The robot's lift is hidden in a tower cover made in two mirrored halves; this is the half on the +x side. Datum: lift axis, floor; the front faces -y.

- Foot at z = 350, standing round a rim that reaches x = 155.8, y = -296 to 230, and z = 357.
- Top at z = 897, under a lid of x = ±107.5, y = -108 to 96. The lift's top plate inside reaches x = 102.
- Front panel, bonded on: it leans back 9°, bends at (y -174, z 477) with a 130 mm radius, and runs forward at 26° to the level.
- Rear hatch, removable, z = 385 to 865: it leans forward 14.7° from y = 240 at z = 350. Screws at z = 440 and 810, at x = 118 and 82.

It carries panel, screen and hatch, a few kilograms. Dust, drips, 40 °C. 150 a year.

A cover 547 mm high is too deep to draw in one piece from either end. Formed on its side, a half is only 161 mm deep, which suits vacuum forming in ABS. The wall is 3 mm, and the two halves are bonded at the middle.

The side leans in from x = 161 at the foot to 108 at the top, 5.5°, which joins rim and lid in one straight face. Drawn sideways, front and back need draft of their own, so both are crowned to a radius of 2,400 mm. That gives up to 3.8° at the foot's outer edge and little near the seam.

The front corner has a 52 mm radius at the upright nose by the foot, and the rear one 16 mm. Above the nose, the edge between side and front has only 11 mm. That is the tightest, but still over three times the wall, so the sheet doesn't thin to nothing there.

Both openings are routed afterwards. The front one begins 32 mm inside the tower's edge and leaves a land to bond the panel to. The hatch's opening is 24 mm smaller than the hatch all round, which leaves a ledge for its screws.

The part in FreeCAD (millimetres):

```python
"""Near flank."""

import math
import FreeCAD as App
import Part
from FreeCAD import Vector


def sin(degrees):
    return math.sin(math.radians(degrees))


def cos(degrees):
    return math.cos(math.radians(degrees))


def tan(degrees):
    return math.tan(math.radians(degrees))


RIGHT = Vector(1, 0, 0)
CLEAR = {3: 3.4, 4: 4.5, 5: 5.5, 6: 6.6, 8: 9}
WALL = 3
TOWER_Z, TOWER_TOP, TOWER_FOOT_HALF, TOWER_TOP_HALF = 350, 897, 161, 108
TOWER_NOSE, TOWER_TAIL, NOSE_R, TAIL_R, EDGE_R = -304, 240, 52, 16, 11
KNEE, KNEE_R, FRONT_LEAN, APRON_SLOPE, BACK_LEAN = (-174, 477), 130, 9, 26, 14.7
CROWN = 2400  # front and back are crowned for draft
FRONT_DRAW = 36  # the black front is drawn and trimmed from this far above the level
FRONT_FLANGE = 32
FLANK_GAP = 0.16
HATCH_Z, HATCH_MARGIN, HATCH_FLANGE = (385, 865), 22, 24
HATCH_SCREW_ZS = (440, 810)

FRONT_WAY = Vector(0, -cos(FRONT_DRAW), sin(FRONT_DRAW))
FRONT_UP = Vector(0, sin(FRONT_DRAW), cos(FRONT_DRAW))
HATCH_WAY = Vector(0, cos(BACK_LEAN), sin(BACK_LEAN))
HATCH_UP = Vector(0, -sin(BACK_LEAN), cos(BACK_LEAN))


def rounded_face(corners):
    """A flat face from its corners, each a point and a radius."""
    bends = []
    for i, (point, radius) in enumerate(corners):
        if not radius:
            bends.append((point, None, point))
            continue
        back = (corners[i - 1][0] - point).normalize()
        ahead = (corners[(i + 1) % len(corners)][0] - point).normalize()
        half = back.getAngle(ahead) / 2
        reach = radius / math.tan(half)
        middle = point + (back + ahead).normalize() * (radius / math.sin(half) - radius)
        bends.append((point + back * reach, middle, point + ahead * reach))
    edges = []
    for (start, middle, end), following in zip(bends, bends[1:] + bends[:1]):
        if middle is not None:
            edges.append(Part.Arc(start, middle, end).toShape())
        edges.append(Part.LineSegment(end, following[0]).toShape())
    return Part.Face(Part.Wire(edges))


def tower_half(z):
    return TOWER_FOOT_HALF + (z - TOWER_Z) * (TOWER_TOP_HALF - TOWER_FOOT_HALF) / (TOWER_TOP - TOWER_Z)


def front_side(inset=0):
    """All that lies behind the tower's swept front."""
    top, low = TOWER_TOP + 100, TOWER_Z - 100
    # the knee moves in so that both of its lines lie deeper by the inset
    shift = inset / (1 + sin(FRONT_LEAN + APRON_SLOPE))
    y = KNEE[0] + shift * (cos(FRONT_LEAN) + sin(APRON_SLOPE))
    z = KNEE[1] - shift * (sin(FRONT_LEAN) + cos(APRON_SLOPE))
    view = rounded_face([
        (Vector(0, y + (top - z) * tan(FRONT_LEAN), top), 0),
        (Vector(0, y, z), KNEE_R + inset),
        (Vector(0, y - 200, z - 200 * tan(APRON_SLOPE)), 0),
        (Vector(0, y - 200, low), 0),
        (Vector(0, 350, low), 0),
        (Vector(0, 350, top), 0),
    ])
    # swung a little to each side about a far axis
    centre = Vector(0, *KNEE) - FRONT_WAY * CROWN
    return view.rotated(centre, FRONT_UP, -8).revolve(centre, FRONT_UP, 16)


def rear_side(inset=0):
    centre = Vector(0, TOWER_TAIL, TOWER_Z) - HATCH_WAY * CROWN
    return Part.makeCylinder(CROWN - inset, 2 * TOWER_TOP, centre - HATCH_UP * TOWER_TOP, HATCH_UP)


def tower_plan(inset, past):
    """The leaning flanks and the upright nose, carried on past both ends."""
    low, top = TOWER_Z - past, TOWER_TOP + past
    points = [Vector(s * (tower_half(z) - inset), -320, z) for s, z in ((-1, low), (1, low), (1, top), (-1, top))]
    body = Part.Face(Part.makePolygon(points + points[:1])).extrude(Vector(0, 640, 0))
    body = body.common(Part.makeCylinder(CROWN - inset, 2 * TOWER_TOP, Vector(0, TOWER_NOSE + CROWN, TOWER_Z - TOWER_TOP)))
    corners = [e for e in body.Edges if e.BoundBox.ZLength > 400 and e.CenterOfMass.y < 0]
    return body.makeFillet(NOSE_R - inset, corners)


def swept_faces(body):
    """The faces of a body that belong to the swept front."""
    return [f for f in body.Faces if isinstance(f.Surface, (Part.Cone, Part.Toroid))]


def tower_body(inset=0, past=0):
    body = tower_plan(inset, past).common(front_side(inset))
    edges = [e for f in swept_faces(body) for e in f.Edges]
    rim = [e for e in edges if sum(e.isSame(other) for other in edges) == 1 and e.BoundBox.ZMin < TOWER_TOP - 20]
    body = body.makeFillet(EDGE_R - inset, rim)
    body = body.common(rear_side(inset))
    corners = [e for e in body.Edges if e.CenterOfMass.y > 50 and e.BoundBox.ZLength > 400]
    return body.makeFillet(TAIL_R - inset, corners)


def front_outline(margin, top):
    """The swept front inside a margin, seen the way that it is drawn."""
    (y, z), nose = KNEE, TOWER_NOSE + margin + 2
    origin = Vector(0, y, z)
    side = [(y + (top - z) * tan(FRONT_LEAN), top), KNEE, (nose, z - (y - nose) * tan(APRON_SLOPE))]
    half = [(tower_half(p[1]) - margin, (Vector(0, *p) - origin).dot(FRONT_UP)) for p in side]
    radii = (0, NOSE_R - margin, NOSE_R - margin)
    right = [(origin + RIGHT * u + FRONT_UP * v, r) for (u, v), r in zip(half, radii)]
    left = [(origin - RIGHT * u + FRONT_UP * v, r) for (u, v), r in zip(half, radii)]
    return rounded_face(right[::-1] + left)


def hatch_outline(margin):
    """Seen square on, in a plane just inside the tower's back."""
    origin = Vector(0, TOWER_TAIL, TOWER_Z) - HATCH_WAY * 20
    low, top = HATCH_Z[0] + margin, HATCH_Z[1] - margin
    return rounded_face([
        (origin + RIGHT * (s * (tower_half(z) - HATCH_MARGIN - margin)) + HATCH_UP * ((z - TOWER_Z) / cos(BACK_LEAN)), 14)
        for s, z in ((-1, low), (1, low), (1, top), (-1, top))
    ])


def hatch_spots():
    """Points on the crowned back, each with the way out of its surface."""
    spots = []
    for z in HATCH_SCREW_ZS:
        x = tower_half(z) - HATCH_MARGIN - 12
        depth = math.sqrt(CROWN ** 2 - x ** 2)
        y = TOWER_TAIL - ((z - TOWER_Z) * sin(BACK_LEAN) + CROWN - depth) / cos(BACK_LEAN)
        spots.append((Vector(x, y, z), (RIGHT * x + HATCH_WAY * depth).normalize()))
    return spots


def make_near_flank():
    flank = tower_body().cut(tower_body(WALL, 5))
    flank = flank.common(Part.makeBox(200, 700, 700, Vector(FLANK_GAP / 2, -350, 300)))
    flank = flank.cut(front_outline(FRONT_FLANGE, TOWER_TOP + 20).extrude(FRONT_WAY * 300))
    flank = flank.cut(hatch_outline(HATCH_FLANGE).extrude(HATCH_WAY * 40))
    for point, out in hatch_spots():
        flank = flank.cut(Part.makeCylinder(CLEAR[4] / 2, 10, point + out * 2, out * -1))
    return flank


result = make_near_flank()
Part.show(result)
```
